- Purpose: holds a bearing's inner ring at a set distance from a ring gear, so that tightening the gear clamps the bearing.
- It slides over a shaft of 89.96 mm.
- Front neighbour: a 0.5 mm shim on the inner ring of a 90 × 130 mm crossed roller bearing. That ring's face reaches out to 109.5 mm diameter.
- Rear neighbour: the gear's flat face, 32 mm behind the shim.
- Beside it a pinion turns, whose nearest point is 49.4 mm from the shaft's axis. The spacer turns with the shaft and must never touch it.
- The gear's screws pull with up to 80 kN in all.
- Runs in oil, up to about 70 °C. 1,500 a year.

The pinion sets the outside diameter. Its nearest point is 49.4 mm from the axis, so I stop at 97 mm across, a radius of 48.5 mm, and keep about 0.9 mm clear. The bore is 90.2 mm, which slides over the shaft without centring on it. That leaves a wall of 3.4 mm.

With the corners broken by 0.5 mm, each end face is 2.4 mm wide and about 700 mm² in area. If the whole 80 kN went through the ring, that would be about 115 MPa, which is comfortable for C45 and high for a soft aluminium ring. Steel also grows at the same rate as the shaft, so the clamping stays put as the oil warms.

It is turned from tube, 32 mm long, and blackened. The shim takes up differences in length, but not ends that are out of parallel, which would press unevenly on the bearing's ring and tilt the gear. So both ends are turned parallel within 0.01 mm, which a lathe can hold, and the spacer itself needs no grinding.

The part in CadQuery (millimetres):

```python
"""J4 spacer. z runs along the shaft's axis toward the gear; the end at the shim lies at z = -143.5, and the end at the gear at z = -111.5."""

import cadquery as cq

LEAD_IN = 0.5
SHIM = 0.5  # nominal; each is picked from ground rings in steps of 0.005 to set a mesh or a preload

J4_HYPOID_RADIUS = 8.5
J4_BEARING = (90, 130, 16)

J4_PINION_X = -123
J4_BEARING_X = -144
J4_PITCH_X = J4_PINION_X + J4_HYPOID_RADIUS

start, end = J4_BEARING_X + SHIM, J4_PITCH_X + 3

result = (
    cq.Workplane("XY", origin=(0, 0, start))
    .circle(97 / 2)
    .circle((J4_BEARING[0] + 0.2) / 2)
    .extrude(end - start)
    .edges("%CIRCLE")
    .chamfer(LEAD_IN)
)
```
